Three of these carry and level a surveying instrument on its base plate, turned by hand outdoors in rain and grit; we need 12,000 a year. Heights are from the base plate's sole: the foot swivels 6 degrees each way in a hardened 90 degree V-groove whose bottom is at 2.5 mm, held down by a 0.8 mm spring plate that lies at 10.5 mm and has a 6.1 mm slot; a plastic hand knob, bored 10 mm and 11.5 mm long, starts at 14.5 mm; an M8 x 0.75 nut, 15 mm long, starts at 31 mm in mid travel and moves 5 mm each way, with the knob as its lower stop and a washer on the end of this part as its upper one. The worst load is 60 N down and 20 N sideways at the nut, and the spring plate adds 80 N at the foot.

The foot has to swivel in a hardened groove without wearing a flat, so the screw is turned in one piece from 420 stainless steel, which hardens and resists rain. An 8 mm ball settles in the V with its centre at 8.15 mm. Where the spring plate lies the ball is still 6.5 mm wide, so the 6.1 mm slot bears on it, while the 5 mm neck passes through with room to tilt.

A 12.6 mm collar gives the knob a shoulder at 14.5 mm. Its seat is 10.08 mm, a press fit in the 10 mm bore, and ends 0.5 mm below the knob's top, so the nut lands on the knob. A 6.8 mm undercut lets the thread run out. At the full 6 degrees a square lower edge on the knob, which is 35 mm across, would sink to 12.6 mm and meet the heads of the spring plate's screws, which reach 12.8 mm at 18.4 mm from this screw's axis: they would touch from about 5.5 degrees. So I ask the knob's designer for a 1.5 mm bevel at 45 degrees round that edge. At 6 degrees the bevel then starts 16.6 mm out, at 8.15 + 6.35 cos 6° - 16 sin 6° = 12.8 mm, and climbs at 39 degrees; over the near edge of the heads' flat tops, 17.2 mm out, it is at 13.3 mm and clears them by 0.5 mm. The shoulder stays at 14.5 mm.

The screw ends at 51 mm, exactly where the raised nut's top arrives, and an M4 thread there takes the stop washer's screw. Sideways load gives 20 N x 28 mm on a 7.1 mm thread core, about 16 MPa.

CAD program (CadQuery, mm):

```python
"""Levelling screw."""

import cadquery as cq

PITCH = {2: 0.4, 2.5: 0.45, 3: 0.5, 4: 0.7, 5: 0.8}
LEVEL_TRAVEL = 5
LEVEL_THREAD = 8
BALL_D, BALL_Z, BALL_NECK, COLLAR_D, COLLAR_Z = 8, 8.15, 5, 12.6, 13.3  # the ball foot swivels 6 degrees each way
FOOT_KNOB_Z = 14.5
FOOT_KNOB_H = 11.5
FOOT_KNOB_SEAT = 10
NUT_TOP = 46


def tapped(plane, size, depth):
    """Blind threads, drilled two pitches deeper."""
    drill = plane.circle((size - PITCH[size]) / 2).extrude(-(depth + 2 * PITCH[size]), combine=False)
    thread = plane.circle(size / 2).extrude(-depth, combine=False)
    return drill.union(thread)


LEVEL_SCREW_TOP, KNURL_TOP = NUT_TOP + LEVEL_TRAVEL, FOOT_KNOB_Z + FOOT_KNOB_H - 0.5


def levelling_shank():
    seat = FOOT_KNOB_SEAT + 0.08
    shank = (
        cq.Workplane("XZ")
        .polyline([
            (0, BALL_Z),
            (BALL_NECK / 2, BALL_Z),
            (BALL_NECK / 2, COLLAR_Z),
            (COLLAR_D / 2, COLLAR_Z),
            (COLLAR_D / 2, FOOT_KNOB_Z),
            (seat / 2, FOOT_KNOB_Z),
            (seat / 2, KNURL_TOP - 0.5),
            (seat / 2 - 0.5, KNURL_TOP),
            (6.8 / 2, KNURL_TOP),
            (6.8 / 2, KNURL_TOP + 1.6),
            (LEVEL_THREAD / 2, KNURL_TOP + 1.6),
            (LEVEL_THREAD / 2, LEVEL_SCREW_TOP - 0.5),
            (LEVEL_THREAD / 2 - 0.5, LEVEL_SCREW_TOP),
            (0, LEVEL_SCREW_TOP),
        ])
        .close()
        .revolve(360, (0, 0, 0), (0, 1, 0))
    )
    return shank.cut(tapped(cq.Workplane("XY", origin=(0, 0, LEVEL_SCREW_TOP)), 4, 6.5))


screw = levelling_shank().union(cq.Workplane("XY", origin=(0, 0, BALL_Z)).sphere(BALL_D / 2))

result = screw
```
